- A strip behind the centre seam of a locker cabinet. It hides the gap and stops the shut doors from rattling.
- It lies on a flat aluminium face. The doors' backs close 3.5 mm in front of that face.
- Left and right doors meet with a 3 mm gap on the strip's centre line. There are three rows of doors; the tallest door is 244 mm high.
- Doors reach from 494.5 to 1,130 mm above the floor.
- Openings for the latch hooks begin 10 mm either side of the centre line.
- It may push each door with no more than 20 N.
- One a cabinet, 200 a year.

The push on the door decides the material: a stiff seal would load the latch and make the door hard to shut. I choose soft open-cell foam, with at most 0.02 MPa at the working squeeze.

It is 5 mm thick when free, so the 3.5 mm space squeezes it by 30%, which keeps contact if a door sits slightly proud. The width is 10 mm. That covers the 3 mm seam, puts 3.5 mm behind each door's edge and stays 5 mm clear of the hook openings. On the tallest door it presses with 3.5 × 244 × 0.02 = 17 N.

One strip 635 mm long serves all three rows, so there are no joints to line up. It is cut from sheet on a steel-rule die and bonded on.

The part in build123d (millimetres):

```python
"""Door seal. Open-cell foam of 0.02 MPa at most, drawn at its free thickness; a shut door squeezes it by 30 %, with under 20 N."""

from build123d import *

CAB_TOP = 1149
RIM_W = 16
SEAMS_Z = (493, 739.5, 942.5)
DOOR_GAP = 3
SEAL = (10, 5)
ADD = Mode.ADD


def block(xs, ys, zs, mode=ADD):
    with Locations(tuple(sum(span) / 2 for span in (xs, ys, zs))):
        Box(*(abs(span[1] - span[0]) for span in (xs, ys, zs)), mode=mode)


def about(middle, size):
    return middle - size / 2, middle + size / 2


with BuildPart() as part:
    block(about(0, SEAL[0]), (SEAMS_Z[0] + 2, CAB_TOP - RIM_W - DOOR_GAP), (0, SEAL[1]))

result = part.part
```
